- Joins the end post of a drone's battery string to a terminal of its plug unit.
- Two flat-topped contacts at the same height, 37 mm apart between centres, each with an M8 thread; the battery post is 24 mm across.
- Current: 120 A in hover, 270 A in bursts, 450 A for one minute while charging.
- Closed, lined compartment without cooling air; foam lies close by.
- Some damp; the joints must stay low in resistance for years.
- 40 a year.

With no cooling air, the link must hardly warm at all. A copper strip 30 mm wide and 3 mm thick has 90 mm² of section, so 450 A is 5 A/mm², and 7 A/mm² beside the hole. Its resistance between the contacts is about 7 µΩ. The loss is 450² × 7 × 10⁻⁶ = 1.4 W, which warms the 50 g strip by about 4 K in the charging minute.

The width also covers the 24 mm post, so the whole contact face is used. The holes are 9 mm for M8, which takes up small errors between the two units. The strip is 67 mm long with 4 mm corners.

Laser cutting suits forty flat pieces. Tumbling then removes burrs that could cut the foam. The copper is left bare, so the contact faces are cleaned and greased at assembly to keep the damp out.

The model, in CadQuery:

```python
"""End link."""

import cadquery as cq

CLEAR = {3: 3.4, 4: 4.5, 5: 5.5, 6: 6.6, 8: 9}
MODULE_X = 95
LINK_W = 30
COPPER_T = 3
TERMINAL_X = 58

span = MODULE_X - TERMINAL_X

result = (
    cq.Workplane("XY")
    .box(LINK_W, span + LINK_W, COPPER_T, centered=(True, True, False))
    .edges("|Z")
    .fillet(4)
    .faces(">Z")
    .workplane(origin=(0, 0, COPPER_T))
    .pushPoints([(0, span / 2), (0, -span / 2)])
    .hole(CLEAR[8])
)
```
